Hand-tightened M6 screws clamp the round frame tubes of a shower stool. We need a piece that lets a flat face press on a round tube without marking it.

Take the tube's centre line as datum. The tube is 25 mm across, with a 6.5 mm hole or a 6.5 × 9 mm slot (long way along the tube) where the screw passes. The flat face that presses is 15 mm from the centre line. It is either a 17 mm hub or the back of a second washer of this kind, since two of them also space the tubes where they cross.

The screw pulls 2.1 kN for years. At the crossing, a heavy sitter adds up to 1.1 kN for a short time. Warm water and soap. Seven per stool, 700,000 a year.

Lasting pressure on wet plastic is the limit, and I keep it under 15 MPa. An 18 mm disc with a 12.5 mm radius hollow rests on about 195 mm² of tube once the slot is taken off, so 2.1 kN gives 11 MPa. At the crossing the hole is round and the area about 210 mm²; there a sitter brings it to 15 MPa for a short time.

Glass-filled nylon, PA6-GF30, resists creep and does not rust. It is injection moulded with a straight pull and 1° of draft on the rim.

The 15 mm to the flat face leaves 2.5 mm of plastic under the tube's crown. The rim stands 5.5 mm high, so the hollow wraps about 80° of the tube and the washer lines itself up. The bore is 6.6 mm for the M6 screw.

CAD program (CadQuery, mm):

```python
"""Saddle washer. Its hollow bears on a tube whose centre line runs along x through the origin."""

import cadquery as cq

TUBE_D = 25
SADDLE_D, SADDLE_T, SADDLE_H, SADDLE_BORE = 18, 2.5, 5.5, 6.6

tube = cq.Workplane("YZ").circle(TUBE_D / 2).extrude(SADDLE_D, both=True)

saddle = (
    cq.Workplane("XY", origin=(0, 0, -TUBE_D / 2 - SADDLE_T))
    .circle(SADDLE_D / 2)
    .extrude(SADDLE_H, taper=1)
    .cut(tube)
    .faces("<Z")
    .workplane()
    .hole(SADDLE_BORE)
)

result = saddle
```
